- Small gear on the wheel axle of a floor robot, driven from above by a crown gear.
- Positions along the axle are from the crown gear's upright axis, heights from the axle's centre.
- Crown gear: acetal, 16 teeth, module 0.7. Teeth from 5.3 to 7.0 off its axis, tips at height 3.8, roots at 5.1.
- The axle should turn at 267 rpm when the crown gear turns at 200.
- Axle: a knurled 2.5 seat from a 3.6 collar at 4.9 to 7.15, then 2.0. The gear is pushed on from the outer end, up to the collar.
- Housing wall at 8.1.
- Stalled motor: 11.3 N on one tooth, for two seconds at most.
- Dust gets in; sparse grease.
- 200,000 a year.

The speeds ask for 16 × 200/267 = 12 teeth. A plain 20° gear with fewer than 17 is undercut, which would thin its roots. Shifting the profile by (17 − 12)/17 = 0.3 module avoids that and thickens the teeth. The tip radius stays at 4.9, which leaves 0.2 to the crown gear's roots.

The gear is 2.7 wide, from the collar at 4.9 to 7.6. It overlaps the crown teeth by 0.4 inside and 0.6 outside, so small errors in axial position don't shorten the contact, and it stays 0.5 off the housing.

With 11.3 N at the tip, and counting only the 1.7 of width that the crown teeth touch, the 1.09 thick root sees 6 × 11.3 × 1.37 / (1.7 × 1.09²) = 46 MPa. PA6 should bear that for a brief stall, though damp nylon has little to spare. It wears well against acetal. The bore is 2.42 for a press on the knurled seat. Moulding suits so small a gear: the teeth are straight and leave the tool along the axis.

The model, in OpenSCAD:

```openscad
// Axle pinion, axis z. Its end at z = 0 lies on the collar, 4.9 from the crown gear's axis.

$fn = 96;

SEAT_D = 2.5;
GRIP = 0.08;
BACKLASH = 0.08;
PINION_TEETH = 12;
CROWN_MODULE = 0.7;
PINION_SHIFT = 0.3;
PINION_W = 2.7;
ARC_STEPS = 12;
eps = 0.01;

function polar(r, angle) = r * [cos(angle), sin(angle)];
function turn(p, a) = [p.x * cos(a) - p.y * sin(a), p.x * sin(a) + p.y * cos(a)];
function cross2(u, v) = u.x * v.y - u.y * v.x;

// Centre of the circle through three points.
function centre(a, b, c) =
    let (u = b - a, v = c - a, uu = u * u, vv = v * v)
    a + [v.y * uu - u.y * vv, u.x * vv - v.x * uu] / (2 * cross2(u, v));

// Points of the short arc from a to b that passes via.
function arc(a, via, b) =
    let (
        c = centre(a, via, b),
        sweep = atan2(cross2(a - c, b - c), (a - c) * (b - c))
    )
    [for (i = [0:ARC_STEPS]) c + turn(a - c, sweep * i / ARC_STEPS)];

// A bore on the axis, with a lead-in at both ends.
module bore(d, z0, z1, lead = 0.25) {
    rotate_extrude()
        polygon([
            [0, z0 - eps],
            [d / 2 + lead + eps, z0 - eps],
            [d / 2, z0 + lead],
            [d / 2, z1 - lead],
            [d / 2 + lead + eps, z1 + eps],
            [0, z1 + eps]
        ]);
}

// Involute teeth, 20 degrees, with a tooth on +x. Shifted teeth keep the plain tip circle.
function involute(radius, base) =
    let (a = acos(base / radius)) tan(a) * 180 / PI - a;

module gear(teeth, m, shift = 0) {
    r = m * teeth / 2;
    base = r * cos(20);
    tip = r + m;
    root = r - (1.25 - shift) * m;
    thick = m * (PI / 2 + 2 * shift * tan(20)) - BACKLASH;

    half_base = thick / (2 * r) * 180 / PI + involute(r, base);
    half_r = half_base - involute(r, base);
    half_tip = half_base - involute(tip, base);

    flank = concat(
        [polar(root, -half_base)],
        arc(polar(base, -half_base), polar(r, -half_r), polar(tip, -half_tip))
    );
    back = [for (i = [len(flank) - 1:-1:0]) [flank[i].x, -flank[i].y]];
    tooth = concat(flank, back);

    polygon([for (k = [0:teeth - 1]) for (p = tooth) turn(p, 360 * k / teeth)]);
}

module axle_pinion() {
    difference() {
        linear_extrude(PINION_W)
            gear(PINION_TEETH, CROWN_MODULE, PINION_SHIFT);
        bore(SEAT_D - GRIP, 0, PINION_W);
    }
}

axle_pinion();
```
